Technicians reach the robot's battery bay through an opening in each side wall of the hull. We need the cover for it, 80 a year.

The opening is 346 mm wide and 171 mm high with 22 mm corner radii, in a flat, upright steel wall 3 mm thick. Measured from the opening's centre, the flat wall ends 125 mm below and 217 mm to each side, and a grab handle starts 150 mm above. The wall can take threads wherever you want them.

The cover sees rain, a hose and wet clippings, and must seal on a foam gasket that is 4 mm thick when free. It carries no load beyond the gasket's pressure and a knock from a boot. It has to come off by hand, without tools, and be light enough to hold in one hand.

A flat plate is enough, because the wall is flat and the gasket takes up small errors. I cut it from 3 mm 5052 aluminium and powder coat it. It weighs about 0.8 kg; steel would weigh nearly three times as much.

At 410 x 235 mm it laps the opening by 32 mm all round. That leaves room for the gasket and for the fasteners outside the opening, and stays inside the flat of the wall. The corners have the same 22 mm radius as the opening.

Six holes of 7 mm take M6 hand knobs: one near each corner and one in the middle of each long edge. The middle pair halves the long span to 190 mm, so the plate doesn't bow off the foam there. The holes have 1 mm of play, so all six knobs start easily by hand.

The model, in CadQuery:

```python
"""Hatch. y is the height above the ground, so the opening's centre is at (0, HATCH_Z); the face at z = 0 lies on the gasket."""

import cadquery as cq

T3 = 3.04
CLEAR = {3: 3.4, 4: 4.5, 5: 5.5, 6: 6.6, 8: 9, 10: 11, 12: 13.5, 16: 17.5, 20: 20.5, 22: 22.5}  # ISO 273 and panel holes
HATCH_WIDE = 410
HATCH_HIGH = 235
HATCH_Z = 203
HATCH_KNOBS = [(s * 190, HATCH_Z + t * 86) for s in (-1, 1) for t in (-1, 1)] + [(0, HATCH_Z + t * 103) for t in (-1, 1)]

result = (
    cq.Workplane("XY")
    .center(0, HATCH_Z)
    .rect(HATCH_WIDE, HATCH_HIGH)
    .extrude(T3)
    .edges("|Z")
    .fillet(22)
    .cut(cq.Workplane("XY").pushPoints(HATCH_KNOBS).circle((CLEAR[6] + 0.4) / 2).extrude(T3))
)
```
